The lower run of a roller conveyor's chain needs something to lie on along its whole length, and fingers must be kept off it from below and from the conveyor's inner side.

Datum: the inner face of the side channel's web, the floor, and, for lengths, the channel's end at the drive. The chain is 15 wide, its middle is 20 from the web, and this run lies between 412.6 and 424.4 up. It slides on a nylon strip 25 wide and 3 thick, which is glued to your part. The run lies there from 355 to 5,700 along the conveyor and then climbs to the last roller; it must be covered up to 5,995.

Above it turn the rollers, with their axes 474 up and 100 apart, the last at 5,950. Their sprockets stand in line with the chain and are 57 across at the pitch circle. Their hubs are 40 across. Their drums, 63.5 across, begin 44 from the web. The steel web can be welded. The chain weighs 0.7 kg a metre. Yearly: 200.

Floor and side wall in one piece is just what an angle bar gives. I use a 40 x 40 x 4 angle in S235, sawn to 5,640 mm. There is nothing to drill or fold, since the edge of its flat leg is welded to the web.

The web closes one side, the flat leg the bottom, and the upright leg the inner side. The underside lies 405.5 up. With 4 mm of steel and 3 of nylon the strip's top comes to 412.5, just under the chain. The rolled angle has a radius of 6 in its corner, which isn't drawn, so the strip is glued 5 to 30 from the web: there it lies flat, and still under the chain's whole width.

The upright leg stands 36 to 40 from the web, so it clears the roller drums by 4. It ends 445.5 up, which is 21 above the level run of the chain and 8.5 below the roller hubs. Where the chain climbs, the leg alone is too low: from about 5,895 the chain stands above its edge, in the gap before the last drum, and at the last roller by 6. The leg alone leaves it open past that drum too: it turns up round the sprocket and reaches 5,984, the drum only 5,982. So two flats, 30 high and 4 thick, are welded upright on the leg's edge. One runs from 5,875 to 5,925 and passes between the last two hubs with 5 to spare on each side; the other runs from 5,975 to 5,995 and clears the last hub by 5. Both end 475.5 up, which is 24 above the chain where it meets the last sprocket, and just above that roller's axis. The load is only some 4 kg of chain, so the section follows from the room and not from strength.

The part in build123d (millimetres):

```python
"""Return trough. Carries and covers the return run of the rollers' chain.

The origin is the angle's outer corner, 40 from the web, 405.5 up and 355 along the conveyor. X runs toward the web, Y up, and Z along the conveyor.
"""

import math
from build123d import *

def outline(corners, plane=Plane.XY):
    """A sketch through corners (x, y) or (x, y, radius)."""
    if sum(a[0] * b[1] - a[1] * b[0] for a, b in zip(corners, [*corners[1:], corners[0]])) < 0:
        corners = corners[::-1]
    points, turns = [Vector(c[0], c[1]) for c in corners], []
    for k, corner in enumerate(corners):
        p, r = points[k], corner[2] if len(corner) > 2 else 0
        a, b = (points[k - 1] - p).normalized(), (points[(k + 1) % len(points)] - p).normalized()
        half = math.radians(a.get_angle(b)) / 2
        turns.append((p + a * (r / math.tan(half)), p + (a + b).normalized() * (r / math.sin(half) - r), p + b * (r / math.tan(half))) if r else (p,))
    with BuildSketch(plane, mode=Mode.PRIVATE) as sketch:
        with BuildLine():
            for before, turn in zip(turns[-1:] + turns, turns):
                if (before[-1] - turn[0]).length > 1e-6:
                    Line(before[-1], turn[0])
                if len(turn) > 1:
                    ThreePointArc(*turn)
        make_face()
    return sketch.sketch


CONVEYOR_LENGTH = 6000
TROUGH_ANGLE = (40, 40, 4)
TROUGH_Y = (355, CONVEYOR_LENGTH - 5)
RETURN_STRIP = (25, 3, TROUGH_Y[1] - TROUGH_Y[0])
TROUGH_FLATS, FLAT_H = [(5875, 5925), (5975, TROUGH_Y[1])], 30  # along the conveyor, before and past the last roller's hub


def angle_bar(section, length):
    w, h, wall = section
    extrude(outline([(0, 0), (w, 0), (w, wall), (wall, wall), (wall, h), (0, h)]), length)


with BuildPart() as trough:
    angle_bar(TROUGH_ANGLE, RETURN_STRIP[2])
    _, h, wall = TROUGH_ANGLE
    for y0, y1 in TROUGH_FLATS:  # welded on the leg's edge, where the chain climbs above it
        extrude(outline([(0, h), (wall, h), (wall, h + FLAT_H), (0, h + FLAT_H)], Plane.XY.offset(y0 - TROUGH_Y[0])), y1 - y0)

result = trough.part
```
